A free-standing desk lamp has a cast-iron ballast, which needs a smooth visible cover. Heights are from the desk.

- Ballast: 195 mm across. Its rim is 14.5 mm high, and its top rises in a shallow dome to 23.2 mm near the middle. A flat hub, about 31 mm across, stands at 24.7 mm.
- Post: a 14 mm thread passes down through cover and ballast. The post's 18 mm shoulder clamps the cover on the hub.
- Felt pad: 200 mm across and 2 mm thick, under everything. The cover may stand on it.
- Size: at most 220 mm across.
- Load: the arm can tilt the post with up to 12.4 N·m if someone holds the base down, which passes through the clamped middle.
- Use: indoors, wiped clean and knocked by things on the desk.
- Number: 20,000 a year.

The cover has to hide the ballast and bear a clamp at its centre; the iron under the hub carries the load. So a thin skin is enough: 0.8 mm DC01 steel, drawn in one stroke, trimmed, pierced and lacquered.

It is 200 mm across outside and 198.4 inside, which leaves 1.7 mm round the ballast. A flat 30 mm across lies on the hub, with its upper face at 25.5 mm. From there one arc, tangent to the flat, falls to the edge at 16.5 mm and follows the ballast's dome.

The outer corner has a radius of 3.2 mm. That leaves 2.4 mm inside, three thicknesses, for the draw. The wall below is straight and open, without a return flange, and its cut edge ends at 2 mm, on the felt. The 14.5 mm centre hole clears the thread by 0.25 mm all round and leaves a ring under the post's shoulder.

The model, in CadQuery:

```python
"""Base cover."""

import math

import cadquery as cq

BASE_D, BASE_H, EDGE_H, COVER_T, COVER_R, COVER_FLAT_D = 200, 25.5, 16.5, 0.8, 3.2, 30
PAD_T = 2  # the weight and the skirt's cut edge both stand on the felt
POST_HOLE_D = 14.5


def cover_form(inset):
    """The solid inside the base cover's outer skin, or inset from it."""
    r, flat = BASE_D / 2 - inset, COVER_FLAT_D / 2
    top, edge, corner_r = BASE_H - inset, EDGE_H - inset, COVER_R - inset

    # the crown's arc leaves the flat level and aims at the sharp corner (r, edge)
    crown_r = ((r - flat) ** 2 + (top - edge) ** 2) / (2 * (top - edge))
    crown_z = top - crown_r

    # the rounded corner touches the crown and the wall
    dx = r - corner_r - flat
    dz = math.sqrt((crown_r - corner_r) ** 2 - dx**2)
    k = crown_r / (crown_r - corner_r)

    return (
        cq.Workplane("XZ")
        .moveTo(0, PAD_T)
        .lineTo(0, top)
        .lineTo(flat, top)
        .tangentArcPoint((flat + k * dx, crown_z + k * dz), relative=False)
        .tangentArcPoint((r, crown_z + dz), relative=False)
        .lineTo(r, PAD_T)
        .close()
        .revolve(360, (0, 0, 0), (0, 1, 0))
    )


post_hole = cq.Workplane("XY").circle(POST_HOLE_D / 2).extrude(2 * BASE_H)

result = cover_form(0).cut(cover_form(COVER_T)).cut(post_hole)
```
